The pedal of our children's unicycle turns on this spindle, which screws into the right crank. Work from the crank's seat face, outward positive.

- Crank: right-hand 1/2 inch x 20 hole, 14 mm deep, the first 2 mm opened to 13 mm. The spot face is 18 mm across. Shops tighten pedals with a 15 mm spanner.
- Inner plain bush: 12 mm bore, from 8.9 to 25.9 mm, with its flange facing the crank. The bore's mouth there has a 0.8 mm chamfer.
- Outer plain bush: 8 mm bore, from 60.6 to 75.6 mm, flange outward.
- An M6 washer, 1.6 mm, and a lock nut, 7 mm high, hold the pedal on. They must tighten fully while the pedal keeps a little end play.
- The pedal's recess ends at 89 mm.

A 600 N rider may stand anywhere on the pedal, between 10 and 89 mm. We need 20,000 a year of this hand.

Bending is greatest at the root, beside the crank, so the spindle tapers outward. Cold heading forms such a shape without waste at this volume; the threads are rolled, and the piece is then hardened. 23MnB4 is made for that route.

A 17.5 mm collar with 15 mm flats seats on the crank and takes the spanner. It is 8.5 mm high, which leaves 0.4 mm to the inner bush's flange. The first journal is 11.8 mm, 0.2 mm under the bush's bore. With the foot in the middle the root bears 600 x 41 / 161 = 153 MPa; with the whole weight at the outer edge, 300 MPa. A 0.7 mm fillet eases the corner there. It stays within the bush's 0.8 mm chamfer, so the flange meets the collar when the pedal moves inward. A 1.5 mm fillet is too large: the bush's mouth wedges on it after 0.24 mm, and the flange never reaches the collar. The smaller fillet costs strength: with the whole weight at the outer edge, the peak stress in the corner is about 1.95 x 300 = 585 MPa, against 1.6 x 300 = 480 MPa with the larger one. That load comes and goes with every turn of the crank, so fatigue decides, not yield. For fatigue, so small a corner counts about 1.8-fold: the stress swings by 1.8 x 150 = 270 MPa about a mean of 150 MPa. Class 8.8, with 800 MPa strength, bears a swing of only about 290 x (1 - 150 / 800) = 236 MPa; class 10.9, with 1000 MPa, bears about 340 x (1 - 150 / 1000) = 289 MPa, and yields at 900 MPa. So the piece is hardened to class 10.9. As that leaves only 7%, samples must pass a fatigue test with the whole weight at the outer edge before the spindle is released.

A cone leads from 27 to 59 mm down to the 7.8 mm outer journal, with no undercut to hinder heading. At 76 mm a shoulder stops the washer, 0.4 mm beyond the outer flange. The nut can therefore be fully tight while the pedal still turns. The M6 end stops at 86.5 mm, inside the recess.

CAD program (FreeCAD, mm):

```python
"""Right spindle, hardened to class 10.9."""

import FreeCAD as App
import Part
from FreeCAD import Vector

PEDAL_THREAD = 12.7
PEDAL_PITCH = 1.27
THREAD_LONG, COLLAR_D, COLLAR_FLATS, COLLAR_HIGH, ROOT_R = 14, 17.5, 15, 8.5, 0.7
SPINDLE_SHOULDER, SPINDLE_END, SPINDLE_THREAD = 76, 86.5, 6
INNER_BUSH = (12, 20, 17)
OUTER_BUSH = (8, 15, 15)
PEDAL_PLAY = 0.2
JOURNALS = [(INNER_BUSH[0] - PEDAL_PLAY, 27), (OUTER_BUSH[0] - PEDAL_PLAY, 59)]  # (diameter, where the cone meets it)


def spindle_outline(thread_r, end_r):
    """The spindle's half section."""
    (inner_d, inner_z), (outer_d, outer_z) = JOURNALS
    neck, end_neck = (PEDAL_THREAD - 0.65 * PEDAL_PITCH) / 2, (SPINDLE_THREAD - 0.65) / 2
    return [(0, -THREAD_LONG), (neck - 0.6, -THREAD_LONG), (thread_r, 1 - THREAD_LONG), (thread_r, -PEDAL_PITCH), (neck, -PEDAL_PITCH),
            (neck, 0), (COLLAR_D / 2, 0), (COLLAR_D / 2, COLLAR_HIGH), (inner_d / 2, COLLAR_HIGH), (inner_d / 2, inner_z),
            (outer_d / 2, outer_z), (outer_d / 2, SPINDLE_SHOULDER), (end_neck, SPINDLE_SHOULDER), (end_neck, SPINDLE_SHOULDER + 1),
            (end_r, SPINDLE_SHOULDER + 1), (end_r, SPINDLE_END - 0.8), (end_neck - 0.4, SPINDLE_END), (0, SPINDLE_END)]


# the root of the inner journal, where it meets the collar; its fillet must clear the bush's 0.8 mm chamfer
root = JOURNALS[0][0] / 2 + 1
root_box = App.BoundBox(-root, -root, COLLAR_HIGH - 1, root, root, COLLAR_HIGH + 1)

flats = [
    Part.makeBox(4, COLLAR_D, 2 * COLLAR_HIGH, Vector(x, -COLLAR_D / 2, 0))
    for x in (COLLAR_FLATS / 2, -COLLAR_FLATS / 2 - 4)
]

points = [Vector(x, 0, z) for x, z in spindle_outline(PEDAL_THREAD / 2, SPINDLE_THREAD / 2)]
profile = Part.Face(Part.makePolygon(points + points[:1]))
spindle = profile.revolve(Vector(0, 0, 0), Vector(0, 0, 1), 360)
root_edge = [e for e in spindle.Edges if root_box.isInside(e.BoundBox)]
spindle = spindle.makeFillet(ROOT_R, root_edge)
spindle = spindle.cut(flats)

result = spindle
Part.show(result)
```
